In a short circuit, a transformer's oblong coils try to become round. A plate at each end of the row holds the outer coil's flat side. y is from the core's middle, z from the coil support on which the plate stands.

- It bears on an insulating block, 320 × 490 mm, centred at y −12, z 260. The coil's flat side behind it is 212 mm wide.
- Four M24 rods join both plates, at y −297 and 273, z 190 and 320. They are tightened to 300 kN in all.
- First short-circuit peak: 610 kN on the flat side, of which the varnished coil bears part itself.
- Tank: its upper frame, past which the plate is lowered, is 53 mm from the block's face, and the wall beside the plate 61 mm; nothing may touch them.
- A beam lies above z 520.
- M12 bolts come up from below at y ±190, 22.5 mm behind the block's face.
- A crane must be able to lift it.
- In oil; 400 a year.

The plate is a beam between rods 570 mm apart, loaded over the middle 212 mm. At 510 mm high and 45 mm thick, the rods' 300 kN give 150 kN × 232 mm / 172,000 mm³ = 202 MPa. In a short circuit I estimate 230 MPa, still to be tested. S235 of this thickness would yield, so it is S355. All 610 kN would give about 410 MPa, so the design relies on the coil's own share.

The back passes the tank's frame at 8 mm on the way in, and then stands 16 mm from the wall. The rods' nuts are therefore sunk in wells 56 mm across and 30 mm deep, which leave 15 mm of steel under them.

The plate is 650 mm wide at the rods and tapers to 460 mm at top and bottom, which saves about 10 kg of some 115. Threads in the lower edge take the M12 bolts, and those in the upper edge take eye bolts.

The outline is flame-cut; wells, holes and threads are machined.

The model, in FreeCAD:

```python
"""End plate. Its face for the end block is on z = 0. The rods' nuts are sunk in its back, to clear the tank.
The origin is at the brief's y -12, z 255; x runs toward the brief's -y, and y upward. At the other end of the row the plate stands upside down."""

import FreeCAD as App
import Part
from FreeCAD import Vector

TIE_Y = 190
END_PLATE = dict(w=650, h=510, t=45, foot=460, tip=220, r=20, well_d=56, well=30, tapped=28, drilled=34)
SIDE_ROD_SPAN = 570
SIDE_ROD_PITCH = 130
BAR_T = 12
M12 = dict(d=12, pitch=1.75)
M24 = dict(hole=26)


def all_round(quarter):
    """The corners of the first quadrant, mirrored into the other three."""
    half = quarter + [(-x, y) for x, y in quarter[::-1]]
    return half + [(-x, -y) for x, y in half]


def square_of(pitch_u, pitch_v, u=0, v=0):
    return [(u + i * pitch_u / 2, v + j * pitch_v / 2) for j in (-1, 1) for i in (-1, 1)]


def side_rod_holes():
    return square_of(SIDE_ROD_SPAN, SIDE_ROD_PITCH)


def end_plate_threads():
    """The mouths of the tapped holes: in the lower edge for the bolts from below, in the upper one for eye bolts."""
    return [Vector(x, y, END_PLATE["t"] / 2) for x, y in square_of(2 * TIE_Y, END_PLATE["h"], -BAR_T)]


p = END_PLATE
corners = [Vector(x, y, 0) for x, y in all_round([(p["w"] / 2, p["tip"] / 2), (p["foot"] / 2, p["h"] / 2)])]
end_plate = Part.Face(Part.makePolygon(corners + corners[:1])).extrude(Vector(0, 0, p["t"]))
end_plate = end_plate.makeFillet(p["r"], [e for e in end_plate.Edges if e.BoundBox.ZLength > p["t"] / 2])

for x, y in side_rod_holes():
    end_plate = end_plate.cut(Part.makeCylinder(p["well_d"] / 2, p["well"], Vector(x, y, p["t"] - p["well"])))
    end_plate = end_plate.cut(Part.makeCylinder(M24["hole"] / 2, p["t"], Vector(x, y, 0)))

for mouth in end_plate_threads():
    inward = Vector(0, -mouth.y, 0)
    end_plate = end_plate.cut(Part.makeCylinder(M12["d"] / 2, p["tapped"], mouth, inward))
    end_plate = end_plate.cut(Part.makeCylinder(round(M12["d"] - M12["pitch"], 1) / 2, p["drilled"], mouth, inward))

result = end_plate
Part.show(result)
```
